- Carries a robot joint's motor rotor, and drives the gear's cam at up to 0.8 N m and 3,000 rpm.
- Datum: the rear face of the front bearing; rearward is plus.
- Front bearing: bore 25 mm, 7 mm wide. Ahead of it a loose seal sleeve, 25 mm bore, reaches to -16.7 mm.
- Cam: 25 mm socket whose floor is at -20 mm; six M2 screws on a 21 mm circle. They must clamp cam, sleeve and bearing together.
- Magnet rotor: bore 33 mm, +6.5 to +20.5 mm.
- Brake hub: bore 30 mm, from +20.9 mm, with a key 3 x 3 x 6 mm centred at +25.1 mm; it takes 0.5 N m.
- Rear bearing: bore 30 mm, +40.5 to +47.5 mm. An encoder carrier behind it is held by four M2 screws on 25 mm.
- A 15 mm cable tube passes through. Its bearing, 21 x 4 mm, ends flush with the shaft at +50 mm.
- Made 1,500 times a year.

Stress is no issue: at the 25 mm journal with its 17 mm bore, 0.8 N m makes about 0.3 MPa. Low inertia counts for more, so the shaft is aluminium 7075, turned from both ends, milled and anodised.

It is 69.6 mm long. The front end stops 0.4 mm short of the cam's floor, so the cam screws pull cam, sleeve and bearing ring against the 28.5 mm shoulder and not against the shaft's end.

A collar of 36 mm, 2.5 mm thick, sets the magnet rotor's place on its 32.95 mm bonding seat. That seat ends in a step at +20.9 mm. The brake hub rests on the step, 0.4 mm clear of the rotor, so clamping from the rear doesn't load the magnets.

The keyway is 1.8 mm deep. The rear bore takes the tube's bearing in retaining compound. Its wall is 4.5 mm thick, enough for the four M2 threads.

The part in CadQuery (millimetres):

```python
"""Rotor shaft. Its front end lies on z = 0 and its rear points up; the brief's datum, the front bearing's rear face, is at z = 19.6.

Names that end in _Z are heights above the joint's output face, which lies 14.4 ahead of the shaft's front end."""

import math
import cadquery as cq

FLANGE_H = 7
SPLINE_H = 4
NECK_H = 7
RING_H = 7.5  # each half of the output bearing's outer ring
BRIM_H = 3
MOTOR_H = 21.5
SPLINE_Z = FLANGE_H
NECK_Z = SPLINE_Z + SPLINE_H
RING_Z = NECK_Z + NECK_H
SPLIT_Z = RING_Z + RING_H
BRIM_Z = SPLIT_Z + RING_H
MOTOR_Z = BRIM_Z + BRIM_H
BRAKE_Z = MOTOR_Z + MOTOR_H
EDGE = 0.3  # broken edges and lead-ins
JOURNAL_PLAY = 0.01  # slim bearing rings are pushed on and clamped from the side
GLUE_PLAY = 0.05
COMPOUND_PLAY = 0.02  # for retaining compound
CLAMP_GAP = 0.4  # left beside the rotor and at the shaft's front end, so that the screws clamp the bearings
PITCH = {2: 0.4, 2.5: 0.45, 3: 0.5}
RUN_OUT = 3  # pitches of plain hole under a blind thread
CAM_Z = 10
CAM_LIP_H = 1.2
CAM_PILOT_H = 3.3
CAM_CIRCLE, CAM_SCREWS = 21, [60 * k for k in range(6)]
WAVE_BEARING_H = 6
KEEPER_GAP = 0.1
CAM_H = CAM_LIP_H + WAVE_BEARING_H + KEEPER_GAP
SLEEVE_Z = CAM_Z + CAM_H
STACK_H = 10
ROTOR_BORE = 33
ROTOR_OVERHANG = 2
STATOR_AT = 6.5  # above the motor housing's face
STATOR_Z = MOTOR_Z + STATOR_AT
ROTOR_Z, ROTOR_H = STATOR_Z - ROTOR_OVERHANG, STACK_H + 2 * ROTOR_OVERHANG
FRONT_BEARING = (25, 37, 7, 3.2, 17)
REAR_BEARING = (30, 42, 7, 3, 22)
TUBE_BEARING = (15, 21, 4, 1.6, 20)
WEB_UNDER = 2
SNAP_Z = MOTOR_Z - WEB_UNDER
BRAKE_SEAT = 16.5
YOKE_H = 8
BRAKE_GAP = 0.2
ARMATURE_T = 2
BRAKE_HUB_ROOM = 0.5
KEY_W = 3
KEY_L = 6
KEY_IN_SHAFT = 1.8
YOKE_Z = BRAKE_Z + BRAKE_SEAT - YOKE_H
ARMATURE_Z = YOKE_Z - BRAKE_GAP - ARMATURE_T
SHAFT_TOP, SHAFT_BORE = 84, 17
SHAFT_SHOULDER_D, COLLAR_D, COLLAR_H = 28.5, 36, 2.5
SHAFT_THREAD = 5.5
SHAFT_Z = SLEEVE_Z - CAM_PILOT_H + CLAMP_GAP
SHAFT_L = SHAFT_TOP - SHAFT_Z
BRAKE_HUB_Z = ROTOR_Z + ROTOR_H + CLAMP_GAP
SPACER_Z = ARMATURE_Z - BRAKE_HUB_ROOM
BRAKE_HUB_H = SPACER_Z - BRAKE_HUB_Z
KEY_Z = BRAKE_HUB_Z + BRAKE_HUB_H / 2
CARRIER_CIRCLE, CARRIER_SCREWS = 25, [45 + 90 * k for k in range(4)]  # at 0.3 N m: they clamp the rear bearing through the carrier's floor


def polar(diameter, angles):
    """Points (x, y) on a circle."""
    return [(diameter / 2 * math.cos(math.radians(a)), diameter / 2 * math.sin(math.radians(a))) for a in angles]


def turned(corners):
    """A turned piece. A corner is (diameter, height), with a chamfer as its third size."""
    points = []
    for i, (d, z, *size) in enumerate(corners):
        corner = cq.Vector(d / 2, z)
        if size:
            for near in (corners[i - 1], corners[(i + 1) % len(corners)]):
                along = (cq.Vector(near[0] / 2, near[1]) - corner).normalized()
                points.append(corner + along * size[0])
        else:
            points.append(corner)
    return cq.Workplane("XZ").polyline(points).close().revolve(360, (0, 0, 0), (0, 1, 0))


def drill_point(d):
    return d / 2 / math.tan(math.radians(70))


def blind_thread(d, depth, mouth=None):
    """A tapped hole that goes down from z = 0: countersink, thread, run-out and the drill's point."""
    mouth, core, floor = mouth or d + 0.4, d - PITCH[d], -depth - RUN_OUT * PITCH[d]
    return turned([(0, 0), (mouth, 0), (d, (d - mouth) / 2), (d, -depth), (core, -depth), (core, floor), (0, floor - drill_point(core))])


SHAFT_FRONT = [
    (FRONT_BEARING[0] - JOURNAL_PLAY, 0, EDGE), (FRONT_BEARING[0] - JOURNAL_PLAY, SNAP_Z - SHAFT_Z),
    (SHAFT_SHOULDER_D, SNAP_Z - SHAFT_Z, EDGE), (SHAFT_SHOULDER_D, ROTOR_Z - COLLAR_H - SHAFT_Z),
    (COLLAR_D, ROTOR_Z - COLLAR_H - SHAFT_Z, EDGE)]
SHAFT_REAR = [
    (COLLAR_D, ROTOR_Z - SHAFT_Z, EDGE), (ROTOR_BORE - GLUE_PLAY, ROTOR_Z - SHAFT_Z), (ROTOR_BORE - GLUE_PLAY, BRAKE_HUB_Z - SHAFT_Z, EDGE),
    (REAR_BEARING[0] - JOURNAL_PLAY, BRAKE_HUB_Z - SHAFT_Z), (REAR_BEARING[0] - JOURNAL_PLAY, SHAFT_L, EDGE)]
SHAFT_INSIDE = [
    (TUBE_BEARING[1] + COMPOUND_PLAY, SHAFT_L, EDGE), (TUBE_BEARING[1] + COMPOUND_PLAY, SHAFT_L - TUBE_BEARING[2]), (TUBE_BEARING[1] - 1.6, SHAFT_L - TUBE_BEARING[2]),
    (TUBE_BEARING[1] - 1.6, SHAFT_L - TUBE_BEARING[2] - 0.6), (SHAFT_BORE, SHAFT_L - TUBE_BEARING[2] - 0.6), (SHAFT_BORE, 0, EDGE)]
KEY_FLOOR = REAR_BEARING[0] / 2 - KEY_IN_SHAFT

shaft = turned(SHAFT_FRONT + SHAFT_REAR + SHAFT_INSIDE)

keyway = cq.Workplane("YZ", origin=(KEY_FLOOR, 0, KEY_Z - SHAFT_Z)).slot2D(KEY_L, KEY_W, 90).extrude(KEY_W)
shaft = shaft.cut(keyway)

rear_thread = blind_thread(2, SHAFT_THREAD, 2.2)
front_thread = rear_thread.rotate((0, 0, 0), (1, 0, 0), 180)
for x, y in polar(CAM_CIRCLE, CAM_SCREWS):
    shaft = shaft.cut(front_thread.translate((x, y, 0)))
for x, y in polar(CARRIER_CIRCLE, CARRIER_SCREWS):
    shaft = shaft.cut(rear_thread.translate((x, y, SHAFT_L)))

result = shaft
```
